At the tail of a small quadcopter, one part must aim two receiver aerials aft and hold the video antenna's lead. It sits on an upright post, 3.5 mm thick, directly under a plate. With the post's axis and the plate's underside as datum, the propeller guards' tops lie 9.9 mm down and begin 8.7 mm to either side. Each aerial runs from the front into a protective tube, 3 mm outside and 2 mm inside, with a cap 4.6 mm across at its far end. The tubes must lie level, at least 50 degrees apart, and pass above the guards. They're pushed in by hand and must stay in through bumps. The video lead is 1.13 mm thick and already has its plug on. Production is 5,000 a year.

Everything here is held by a push fit, so I mould the part in TPU and make each gripping bore 0.3 mm under size: 3.2 mm on the post and 2.7 mm on the tubes.

The tubes' plane lies 4 mm below the plate. The caps then reach 6.3 mm down and clear the guards by 3.6 mm. Each socket points 28 degrees off the aft line, 56 between them, and the tubes pass either side of the post. A tube enters by 6.5 mm and stops on a shoulder, beyond which a 2 mm hole lets the aerial through from the front. A web 2 mm thick ties the sockets to the sleeve.

Behind the post, a boss has a 1.4 mm eye with a 0.9 mm slit. The lead snaps in sideways, so its plug needn't pass.

The mould parts in the tubes' plane. Two loose core pins form the splayed sockets, which is acceptable handwork at 5,000 a year.

The model, in FreeCAD:

```python
"""Antenna holder.

The origin is where the post's axis passes the tubes' plane, 4 mm below the plate's underside; +y points aft and +z up.
"""

import FreeCAD as App
import Part
from FreeCAD import Vector
from math import cos, radians, sin, tan

POST_D = 3.5


def beside(centre, angle, along, across=0):
    """The point that lies so far along a heading from a centre, and so far to its left."""
    c, s = cos(radians(angle)), sin(radians(angle))
    return centre[0] + along * c - across * s, centre[1] + along * s + across * c


DRAFT = 1
SLEEVE_D = 5.3
LEAD_IN = 0.3
SQUEEZE = 0.3  # by which a soft bore is smaller than what it grips
SLEEVE_BORE = POST_D - SQUEEZE
TUBE_D = 3
TUBE_BORE = 2
TUBE_SEAT = TUBE_D - SQUEEZE
V_HALF, SOCKET_MOUTH, SOCKET_D, SOCKET_L = 28, (7, -4), 4.6, 7.5
SOCKET_DEPTH = 6.5  # the tube stops on a shoulder, and the aerial wire passes it
HOLDER_UP, HOLDER_DOWN, WEB_T, WEB_FRONT = 4, 6.5, 2, -6
BOSS_D, BOSS_L, BOSS_R = 5.4, 5, 0.8
COAX_D, COAX_AT = 1.4, 3.4  # an eye for the video antenna's 1.13 mm coaxial lead
COAX_SLIT = 0.9  # the lead snaps in from behind, so that its plug needn't pass the eye


def socket_plane(side):
    """The mouth of the antenna socket on the +x (1) or -x (-1) side; its normal points out along the tube."""
    up = Vector(0, 0, 1)
    out = Vector(*beside((0, 0), 90 - side * V_HALF, 1), 0)
    return App.Placement(Vector(side * SOCKET_MOUTH[0], SOCKET_MOUTH[1], 0), App.Rotation(up, out.cross(up), out, "ZXY"))


def make_socket_core(side):
    """The room inside a socket: a lead-in, the tube's seat and the way for the wire."""
    seat, wire = TUBE_SEAT / 2, TUBE_BORE / 2
    core = Part.makeCylinder(wire, SOCKET_L - SOCKET_DEPTH, Vector(0, 0, -SOCKET_L)).multiFuse([
        Part.makeCylinder(seat, SOCKET_DEPTH - LEAD_IN, Vector(0, 0, -SOCKET_DEPTH)),
        Part.makeCone(seat, seat + LEAD_IN, LEAD_IN, Vector(0, 0, -LEAD_IN)),
    ])
    return core.transformed(socket_plane(side).toMatrix())


def make_prism(points, z, height):
    """An upright prism on a polygon of (x, y) points."""
    corners = [Vector(x, y, z) for x, y in points]
    return Part.Face(Part.makePolygon(corners + corners[:1])).extrude(Vector(0, 0, height))


cores = [make_socket_core(side) for side in (1, -1)]

# sleeve
sleeve_r = SLEEVE_D / 2
sleeve_up = Part.makeCone(sleeve_r, sleeve_r - HOLDER_UP * tan(radians(DRAFT)), HOLDER_UP)
sleeve_down = Part.makeCone(sleeve_r - HOLDER_DOWN * tan(radians(DRAFT)), sleeve_r, HOLDER_DOWN, Vector(0, 0, -HOLDER_DOWN))

# the web between sleeve and sockets
inner_end = beside(SOCKET_MOUTH, 90 - V_HALF, -SOCKET_L)
apex = beside(SOCKET_MOUTH, 180 - V_HALF, SOCKET_MOUTH[0] / cos(radians(V_HALF)))
web = make_prism([
    (0, WEB_FRONT), inner_end, SOCKET_MOUTH, apex,
    (-SOCKET_MOUTH[0], SOCKET_MOUTH[1]), (-inner_end[0], inner_end[1]),
], 0, WEB_T)

sockets = [
    Part.makeCylinder(SOCKET_D / 2, SOCKET_L, Vector(0, 0, -SOCKET_L)).transformed(socket_plane(side).toMatrix())
    for side in (1, -1)
]

# boss behind the post
boss = Part.makeCylinder(BOSS_D / 2, BOSS_L - SLEEVE_BORE / 4, Vector(0, SLEEVE_BORE / 4, 0), Vector(0, 1, 0))
boss = boss.makeFillet(BOSS_R, [e for e in boss.Edges if abs(e.BoundBox.YMin - BOSS_L) < 0.01])

holder = sleeve_up.multiFuse([sleeve_down, web, boss] + sockets).removeSplitter()
for core in cores:
    holder = holder.cut(core)

# the post's bore and its lead-in
holder = holder.cut(Part.makeCylinder(SLEEVE_BORE / 2, HOLDER_UP + HOLDER_DOWN, Vector(0, 0, -HOLDER_DOWN)))
holder = holder.cut(Part.makeCone(SLEEVE_BORE / 2 + LEAD_IN, SLEEVE_BORE / 2, LEAD_IN, Vector(0, 0, -HOLDER_DOWN)))

# the eye, its slit and the slit's lead-in
eye = Part.makeCylinder(COAX_D / 2, 2 * BOSS_D, Vector(0, COAX_AT, -BOSS_D))
slit = make_prism([
    (-COAX_SLIT / 2, COAX_AT),
    (COAX_SLIT / 2, COAX_AT),
    (COAX_SLIT / 2, BOSS_L - LEAD_IN),
    (COAX_SLIT / 2 + LEAD_IN, BOSS_L),
    (-COAX_SLIT / 2 - LEAD_IN, BOSS_L),
    (-COAX_SLIT / 2, BOSS_L - LEAD_IN),
], -BOSS_D, 2 * BOSS_D)
holder = holder.cut(eye.fuse(slit))

result = holder.removeSplitter()
Part.show(result)
```
